- Keeps the edge of a pool's thin wall round, over one of 16 equal bays. Used below the wall, and upside down above it.
- Datum: y outward from the wall's inside face, at 3,657.5 mm radius; z from the floor of the end plates.
- Wall: 0.6 mm sheet. Its top edge carries a soft slit tube, 17.6 mm across, which the rail should squeeze by 0.1 mm a side.
- End plates: one every 22.5°. Their tabs stand at y = 10.05 and their flange at y = -11.25. The flange's lip leans in from z = 16 and reaches furthest at z = 19.5.
- A 12.5 mm stop lies between neighbouring rails, which need some travel to fit the ring to the wall's length.
- Load: 88 N of wall weight on each lower rail; above, a ledge that sinks onto it under a 400 N lean.
- Wet ground, rain; 320,000 a year.

The rail has to guide an edge more than carry a load, so a light open channel is enough: galvanised DX51D, 0.8 mm thick, formed from strip, curved in rolls and cut off.

The tube on the wall's top edge sets the width. 17.6 mm less 0.1 mm on each side gives 17.4 mm inside and 19 mm outside. The same width leaves the bare lower edge 8.4 mm of play on each side, so the wall drops in even when the ring is not yet true.

At 17 mm high, the legs end just under the plates' lip, which then catches the inner one. The channel is curved about the pool's axis and centred on the sheet. It is 1,422 mm long, which leaves 14.3 mm between neighbours: 1.8 mm of travel before they meet the stop, and a way out for water.

CAD program (CadQuery, mm):

```python
"""Rail."""

import math
import cadquery as cq

BAYS = 16
BAY = 360 / BAYS
RADIUS = 3657.5  # inside of the wall
WALL_T = 0.6
RAIL_W, RAIL_H, RAIL_T = 19, 17, 0.8  # an open channel; its corners are drawn sharp, but come out round when rolled from strip
RAIL_Y, RAIL_GAP = WALL_T / 2, 14.3  # centred on the wall; the gaps fit the ring to the wall's length, and drain it


def arc(length):
    """Degrees of the ring."""
    return math.degrees(length / RADIUS)


def along_bay(section, gap):
    """A section curved along the wall through one bay, but for a gap."""
    angle = BAY - arc(gap)
    centre = -RADIUS - RAIL_Y
    return section.revolve(angle, (centre, 0, 0), (centre, 1, 0)).rotate(
        (0, -RADIUS, 0), (0, -RADIUS, 1), -angle / 2
    )


channel = (
    cq.Workplane("YZ", origin=(0, RAIL_Y, 0))
    .moveTo(-RAIL_W / 2, 0)
    .hLine(RAIL_W)
    .vLine(RAIL_H)
    .hLine(-RAIL_T)
    .vLine(RAIL_T - RAIL_H)
    .hLine(2 * RAIL_T - RAIL_W)
    .vLine(RAIL_H - RAIL_T)
    .hLine(-RAIL_T)
    .close()
)

result = along_bay(channel, RAIL_GAP)
```
